Grease must not run out of the underside of a robot's hollow base reducer, down past the cable tube in its middle. Design the ring that closes this gap. The datum is the rear face of the reducer's carrier, which has a 180.06 mm bore and eight M6 threads on a 200 mm circle. Inside the bore, a rotating input sleeve begins 10 mm above the datum. The cable tube is 119.8 mm outside and ends 10 mm below the datum. Tube and carrier turn together, so nothing slides at this joint. It sees warm grease at little pressure. Output is 1,500 robots a year, with one ring each.

Because the tube turns with the carrier, a static O-ring is enough and no lip seal has to run. The ring carries almost no load, so it is turned from 6061-T6 and drilled.

A 179.96 mm spigot centres it in the carrier. It enters 6 mm and stays 4 mm short of the rotating sleeve. The flange is 8 mm thick, which leaves 2 mm of tube showing below. At 218 mm across it reaches 4 mm past the screw heads. It is bedded on the carrier's face in liquid gasket, because the spigot has 0.05 mm of clearance all round and grease would weep through a dry joint.

The 120 mm bore clears the tube by 0.1 mm all round. Its groove is 124.4 mm across and 4 mm wide, for a 120 × 3 O-ring. Against the tube the groove is 2.3 mm deep, so the 3 mm cord is squeezed by 0.7 mm, or 23 %.

The model, in CadQuery:

```python
"""Grease floor."""

import cadquery as cq

EDGE = 0.5
SLIP = 0.04  # comes off a spigot or shaft that slides in
S_INPUT = 180
S_TUBE = 120
S_FLOOR_THICK = 8
SCREW_CIRCLE = 200
SCREW_CLEARANCE = 6.6
TUBE_RING = 1  # the middle of the groove for a 120 x 3 O-ring, ISO 3601

flange = 218 / 2
spigot = (S_INPUT - SLIP) / 2
bore = S_TUBE / 2
groove = (S_TUBE + 4.4) / 2
low, high = -S_FLOOR_THICK, 6

# The half section, outside from its low end up, then down the bore
profile = [
    (flange - EDGE, low),
    (flange, low + EDGE),
    (flange, -EDGE),
    (flange - EDGE, 0),
    (spigot, 0),
    (spigot, high - EDGE),
    (spigot - EDGE, high),
    (bore + EDGE, high),
    (bore, high - EDGE),
    (bore, TUBE_RING + 2),
    (groove, TUBE_RING + 2),
    (groove, TUBE_RING - 2),
    (bore, TUBE_RING - 2),
    (bore, low + EDGE),
    (bore + EDGE, low),
]

result = (
    cq.Workplane("XZ")
    .polyline(profile)
    .close()
    .revolve(360, (0, 0, 0), (0, 1, 0))
    .faces("<Z")
    .workplane(origin=(0, 0, 0))
    .polarArray(SCREW_CIRCLE / 2, 22.5, 360, 8)
    .hole(SCREW_CLEARANCE)
)
```
